Spent oil from a press's crankshaft falls through an opening in the crown's floor, and this part must lead what falls near the opening's side into a gutter on the moving slide below. Measured from the press's centre line and the floor's top face, the opening reaches 245 mm to the side and 200 mm to either end, and the floor, 24.9 mm thick, ends in an upright edge at 386 mm. The gutter's middle lies at 184 mm; it is 16 mm wide and 616 mm long, and its rim rises to 265 mm below the datum. Frame flanges leave 853 mm of length free under the floor. There is one on each side of the press, so 48 a year.

A sloping sheet that hangs from the floor's edge does the job with one bend. I use 1.9 mm S235, laser cut and folded on the press brake.

A 45 mm upright band lies against the floor's edge and reaches 20 mm below its underside. From there the sheet slopes inwards at 45° for 285 mm, steep enough for oil to run. Its lower edge drips at 186 mm from the centre line, inside the gutter's 176 to 192 mm, and stays 17 mm above the rim at the slide's highest point. The inside bend radius is 3 mm.

The length is 840 mm, which clears the flanges by about 7 mm at each end and covers the whole opening. Three 9 mm holes, 360 mm apart and at half the floor's thickness, take M8 screws into its edge, so the sheet comes off for cleaning. It is painted.

The model, in OpenSCAD:

```openscad
// Apron. The origin is at the middle of the floor's edge, 386 mm from the press's centre line and level with the floor's top face; x runs along the edge, y up and z outwards.

$fn = 96;

PLATE = 25.4;
FACING = 0.5;  // ground off the floor's underside after welding
FLOOR_T = PLATE - FACING;
THIN = 1.9;
// oil drips from its edge into the slide's gutter
APRON_W = 840;
APRON_DROP = 45;
APRON_SLOPE = 285;
APRON_ANGLE = 45;
APRON_R = 3;
APRON_HOLES = [for (x = [-360, 0, 360]) [x, -FLOOR_T / 2]];
APRON_HOLE_D = 9;  // M8 clearance
eps = 0.1;

a = APRON_ANGLE;
bend_centre = [-APRON_DROP + APRON_R * tan(a / 2), -APRON_R];
tip = [-APRON_DROP - APRON_SLOPE * cos(a), -APRON_SLOPE * sin(a)];

// Arc of the bend, from the flat to the slope
function bend(r, steps = ceil($fn * a / 360)) =
    [for (i = [0:steps]) bend_centre + r * [cos(90 + a * i / steps), sin(90 + a * i / steps)]];

inner = concat([[0, 0]], bend(APRON_R), [tip]);
outer = concat([[0, THIN]], bend(APRON_R + THIN), [tip + THIN * [-sin(a), cos(a)]]);

module profile() {
    polygon(concat(inner, [for (i = [len(outer) - 1:-1:0]) outer[i]]));
}

module apron() {
    difference() {
        rotate([90, 0, 90])
            linear_extrude(height = APRON_W, center = true)
                profile();

        for (p = APRON_HOLES)
            translate([p[0], p[1], -eps])
                cylinder(d = APRON_HOLE_D, h = THIN + 2 * eps);
    }
}

apron();
```
